An oil store in a pipeline tool keeps hydraulic oil at the pressure of the line around it. Design the piston that parts the oil from the line's fluid.

- Cylinder: 74 mm bore, stainless steel. The piston travels 73 mm from full to empty.
- When full, its oil face stands 44 mm from the cylinder's end cap. It must still be able to move 3 mm toward the cap as the oil warms, and then stop on it.
- A coil spring, 54 mm outside, pushes from the cap's side with 155 N full and 52 N empty. When full it is 38 mm long, from a seat 6 mm deep in the cap.
- Dirt must stay off the oil seal, and line pressure must not be trapped between seals.
- The line's fluid comes in behind the piston through five ports in the cap, each with a 100 micron screen. The middle screen comes out for the service screw.
- An M6 screw through the cap's centre must be able to hold the spring compressed for service.
- Temperature 0 to 50 °C; up to 130 bar on both sides alike.
- Six pieces a year.

Pressure is the same on both sides, so the piston carries only the spring's 155 N and need not be metal. Acetal slides on stainless steel without scoring it, and is quickly turned from rod. It grows by about 0.24 mm over 30 K at this diameter, so 73.5 mm outside leaves enough play in the 74 mm bore.

Its length is 41 mm, which gives the 3 mm of spare travel before it meets the cap. A 56 mm pocket takes the spring and leaves a 12 mm crown, thick enough for a blind M6 thread.

The weakest spring force, 52 N, must still move the piston. The O-ring groove is therefore 68.7 mm across, which squeezes a 3 mm cord by only 11 %. A wiper in the groove near the line's end scrapes dirt off the bore. Two 2 mm holes between the grooves open into the pocket, so no pressure is trapped there. They also let line fluid in behind the wiper, so it is the cap's screens that keep dirt coarser than 100 microns off the O-ring; finer dirt can still reach it, so as drawn the piston misses that need. The gap between O-ring and wiper and both holes must be packed with a water-resistant grease that suits the seals, renewed at each service: it takes the room that dirty fluid would fill, and still passes the pressure on.

CAD program (FreeCAD, mm):

```python
"""Accumulator piston, drawn full: z points to the cap, whose inner face is at z = 468, and the oil face is at z = 424."""

import math

import FreeCAD as App
import Part
from FreeCAD import Vector

M6 = (6, 1)  # d, pitch
EDGE = 0.5
DRILL_POINT = 140
WIPER_VENT_D, WIPER_VENT_L, WIPER_VENT_ANGLES, WIPER_LAND = 2, 10, [90, 270], 3.8
POD_END = 478
ACCU_D, ACCU_Z, ACCU_STROKE, ACCU_SPARE = 74, 351, 73, 3
ACCU_CROWN = 12
ACCU_POCKET_D = 56
ACCU_PLAY = 0.5
# thread, depth, drilled
CAGE_TAP = (M6, 7.5, 9)  # a screw through the cap's middle port cages the spring while the cap goes on or off
TAIL_CAP_T = 10
TAIL_CAP_Z = POD_END - TAIL_CAP_T
ACCU_PISTON_Z, ACCU_PISTON_END = ACCU_Z + ACCU_STROKE, TAIL_CAP_Z - ACCU_SPARE
# d, z, width
ACCU_GROOVE = (68.7, ACCU_PISTON_Z + 3, 4)
ACCU_WIPER_GROOVE = (69, ACCU_PISTON_END - 5.2, 3.2)


def sin(degrees):
    return math.sin(math.radians(degrees))


def cos(degrees):
    return math.cos(math.radians(degrees))


def polar(radius, angle, z=0):
    return Vector(radius * cos(angle), radius * sin(angle), z)


def chamfered(section):
    """The section with each chamfer drawn out as two points."""
    points = []
    for before, here, after in zip(section[-1:] + section[:-1], section, section[1:] + section[:1]):
        if len(here) == 2:
            points.append(here)
            continue
        d, z, size = here
        for other in (before, after):
            way = Vector((other[0] - d) / 2, 0, other[1] - z).normalize() * size
            points.append((d + 2 * way.x, z + way.z))
    return points


def half_section(section):
    points = [Vector(d / 2, 0, z) for d, z in chamfered(section)]
    return Part.Face(Part.makePolygon(points + points[:1]))


def groove_ring(groove, from_d):
    d, z, width = groove
    outer = Part.makeCylinder(from_d / 2, width, Vector(0, 0, z))
    return outer.cut(Part.makeCylinder(d / 2, width, Vector(0, 0, z)))


def core_d(thread):
    d, pitch = thread
    return round(d - pitch + 0.001, 1)


def point_l(d, point=DRILL_POINT):
    return d / 2 / math.tan(math.radians(point / 2))


def drilled(d, depth, z, flat=False):
    """A hole down -z from z; depth is that of the full diameter."""
    tool = Part.makeCylinder(d / 2, depth, Vector(0, 0, z - depth))
    if not flat:
        tool = tool.fuse(Part.makeCone(0, d / 2, point_l(d), Vector(0, 0, z - depth - point_l(d))))
    return tool


ACCU_PISTON_SECTION = [(0, ACCU_PISTON_Z), (ACCU_D - ACCU_PLAY, ACCU_PISTON_Z, 1), (ACCU_D - ACCU_PLAY, ACCU_PISTON_END, EDGE), (ACCU_POCKET_D, ACCU_PISTON_END, 1),
                       (ACCU_POCKET_D, ACCU_PISTON_Z + ACCU_CROWN), (0, ACCU_PISTON_Z + ACCU_CROWN)]

piston = half_section(ACCU_PISTON_SECTION).revolve(Vector(0, 0, 0), Vector(0, 0, 1), 360)
for groove in (ACCU_GROOVE, ACCU_WIPER_GROOVE):
    piston = piston.cut(groove_ring(groove, ACCU_D))
for angle in WIPER_VENT_ANGLES:  # from behind the wiper into the spring's pocket
    start = polar(ACCU_D / 2, angle, ACCU_WIPER_GROOVE[1] - WIPER_LAND)
    piston = piston.cut(Part.makeCylinder(WIPER_VENT_D / 2, WIPER_VENT_L, start, polar(-1, angle)))
thread, tap_depth, drill_depth = CAGE_TAP
piston = piston.cut(drilled(core_d(thread), drill_depth, ACCU_PISTON_Z + ACCU_CROWN))
piston = piston.cut(drilled(thread[0], tap_depth, ACCU_PISTON_Z + ACCU_CROWN, flat=True))

result = piston.removeSplitter()
Part.show(result)
```
